An oil tank's cover is bolted down on a rubber gasket. This part lies beside the gasket at one end of the tank and stops the cover when the rubber is squeezed enough. Measure y outward from the tank's middle, x from its centre plane.

- It lies on a flat steel rim that reaches from y = 484 to 539 mm.
- The nitrile gasket is 8 mm thick when free and fills y = 495 to 507 mm. It should be squeezed by 20 to 30%, and must have room to spread.
- Four M10 cover bolts pass through at y = 522 mm, x = ±55.4 and ±166.2 mm, with 20 mm washers on the cover.
- Similar bars along the tank's sides end the room at x = ±264.5 mm.
- Outdoors.
- 1,200 a year.

The thickness is the working size here. At 6 mm the 8 mm gasket loses a quarter of its height, the middle of the allowed range. The cover then rests on steel, and the bolts can be tightened fully without crushing the rubber or going slack as it ages.

Squeezed rubber keeps its volume: a band 12 mm wide grows to 12 × 8/6 = 16 mm on average, or 2 mm a side. A bar 25 mm wide, centred on the bolts, begins at y = 509.5 mm and leaves 2.5 mm for this. Its outer edge lies at 534.5 mm, so 4.5 mm of rim remains for a weld.

The length of 529 mm fills the space between the side bars, which keeps the support continuous at the corners. Holes of 12 mm let the M10 bolts find their way after welding.

S235 flat bar comes in this section, so it is only sawn to length, drilled and welded on. Hot-rolled bar may be 0.5 mm thicker or thinner, which would squeeze the gasket by 19 to 31%. So the bars are gauged before sawing: 5.6 to 6.4 mm keeps the squeeze within 20 to 30%.

CAD program (OpenSCAD, mm):

```openscad
// End stop bar. The origin lies under its middle, on the rim at y = 522 mm from the tank's middle; z points up.

$fn = 96;

stop_w = 25;
stop_t = 6;  // the cover bolts clamp through this bar, which sets the gasket's squeeze
bolt_w = 554;
bolts_across = 6;
bolt_hole = 12;
end_bolts_x = [for (i = [1 : bolts_across - 2]) bolt_w * (i / (bolts_across - 1) - 0.5)];
length = bolt_w - stop_w;
width = stop_w;
thickness = stop_t;

linear_extrude(height = thickness)
    difference() {
        square([length, width], center = true);
        for (x = end_bolts_x)
            translate([x, 0])
                circle(d = bolt_hole);
    }
```
